Design the closure for both ends of a drone's inner arm tube, 6,000 a year. The tube's bore is an octagon 27 mm wide and 33 mm high with 1 mm corner radii. A soft braided power lead, about 8 mm across, runs through it; its plugs go on after threading.

Bolts cross the bore upright on its centreline: two M4 with their centres 7 and 37 mm in from one end, and two M3 with their centres 8 and 34 mm in from the other. The lead shakes in flight and must never rub on them. Spray containing pesticide reaches one end, and the other opens into the electronics.

The closure has to seal an octagon and hold a cable, and soft rubber does both without a fastener. EPDM suits water-based spray. A flat shape can be punched from strip on a steel-rule die, a cheap tool for 6,000 a year.

The outline is 0.2 mm larger than the bore all round, so friction holds it. The lead's hole is 7.8 mm, a light grip, and sits 7.5 mm to one side. The hole's edge is then 3.6 mm from the centreline, 1.6 mm clear of an M4 bolt, with about 2 mm of rubber left toward the tube's side.

A bung at each end alone doesn't keep the lead off the bolts 37 and 34 mm in. It hangs free there, and 1.5 mm of sway makes it rub. So each tube gets four: two more of these bungs go in before its bolts do, with their nearer faces 40 mm in from the M4 end and 37 mm in from the M3 end. Every bolt then has a bung right beside it. The octagon also takes a bung turned half round, so all four are set with their holes in line. That doubles the year's 6,000 to 12,000, which the same die can punch.

Nor does the hole seal a braided lead: spray creeps through the braid and between the wires. At the end that spray reaches, 10 mm of the lead is therefore filled right through with neutral-cure silicone where it passes the bung. Once threaded, the lead is pulled out a little at that end, its braid is pushed open and silicone is worked in between the wires. It's drawn back while wet and left still to cure.

Thickness follows from the tighter end: the outermost M4's surface is 5 mm in from the tube's end. A 5 mm bung set 0.2 mm proud just clears it. The same piece fits the other end with more room.

The model of one bung, in CadQuery; all four are alike:

```python
"""Inner bung. Shuts an end of the inner tube and grips the arm's lead, clear of the bolts.

Four to a tube, holes in line: one at each end, and one just past each inner bolt.
"""

import math
import cadquery as cq

OCT_W, OCT_H, OCT_TOP, OCT_SIDE, OCT_WALL, OCT_CORNER = 30, 36, 16, 14, 1.5, 2.5
WIRE_ASIDE = 7.5
BUNG_T, BUNG_BORE, BUNG_SQUEEZE = 5, 7.8, 0.2


def both_sides(points):
    """Half an outline and its mirror image."""
    return points + [(-x, y) for x, y in reversed(points)]


def octagon(grow=0.0):
    """The inner tube's section as (x, y) points, grown all round."""
    bevel = math.atan2(OCT_H - OCT_SIDE, OCT_W - OCT_TOP)
    top, side = OCT_TOP / 2 + grow * math.tan(bevel / 2), OCT_SIDE / 2 + grow * math.tan(math.pi / 4 - bevel / 2)
    w, h = OCT_W / 2 + grow, OCT_H / 2 + grow
    return both_sides([(top, -h), (w, -side), (w, side), (top, h)])


bung = (
    cq.Workplane("XY")
    .polyline(octagon(BUNG_SQUEEZE - OCT_WALL))
    .close()
    .extrude(BUNG_T)
    .edges("|Z")
    .fillet(OCT_CORNER - OCT_WALL + BUNG_SQUEEZE)
    .faces(">Z")
    .workplane(origin=(WIRE_ASIDE, 0, 0))
    .hole(BUNG_BORE)  # at the end that spray reaches, silicone fills the lead here
)

result = bung
```
